Below the door of an indoor floor cabinet the front of the base lies bare, and a plinth is to close it; 1,000 are needed a year. It sits on the base's front flange, which is 588 wide, centred in the cabinet's 600, reaches from 41 to 79 mm above the floor and is flat up to 73, where its bend begins. The door's face is 34 in front of that flange and its lower edge 76 above the floor; the door swings out over the plinth through 120°. The cabinet is rolled in on castors, so nothing may hang lower than the flange, and the plinth carries no load.

With no load to carry, the plinth can be plain DC01 sheet, 2 mm thick: a laser-cut strip bent to a U, with no tool of its own. The U opens toward the base, and its two legs end on the flange, so the welded plinth forms a box section with it, open at both ends.

It is 31 high. The lower leg is level with the flange's lower edge, which keeps the 41 mm of floor clearance, and the upper one ends at 72, still on the flat and 4 below the swinging door. A depth of 28 sets its front 6 behind the door's face. At 592 long it stays 4 inside the cabinet's width at each end. Its legs stand 2 past the flange there, so the welds end short of the plinth's ends. The upper front edge has an outside radius of 10, the lower one 4. It is powder coated with the frame.

The model, in OpenSCAD:

```openscad
// Plinth. The flange's face is y = 0, the front is toward -y, and z = 0 is 41 above the floor.

$fn = 96;

PLINTH_W = 592;
PLINTH_H = 31;
PLINTH_D = 28;
PLINTH_R = 8;
PLINTH_T = 2;

eps = 0.01;

// Area behind the plinth's skin, inset from its outside; the bends keep their centres.
module outline(inset = 0, over = 0) {
    top_r = PLINTH_R + PLINTH_T;
    bottom_r = 2 * PLINTH_T; // inside radius is the sheet's thickness
    hull() {
        translate([-PLINTH_D + top_r, PLINTH_H - top_r])
            circle(r = top_r - inset);
        translate([-PLINTH_D + bottom_r, bottom_r])
            circle(r = bottom_r - inset);
        translate([-1, inset])
            square([1 + over, PLINTH_H - 2 * inset]);
    }
}

// Section of the folded sheet, open at the back.
module folded() {
    difference() {
        outline();
        outline(inset = PLINTH_T, over = eps);
    }
}

module plinth() {
    rotate([90, 0, 90])
        linear_extrude(height = PLINTH_W, center = true)
            folded();
}

plinth();
```
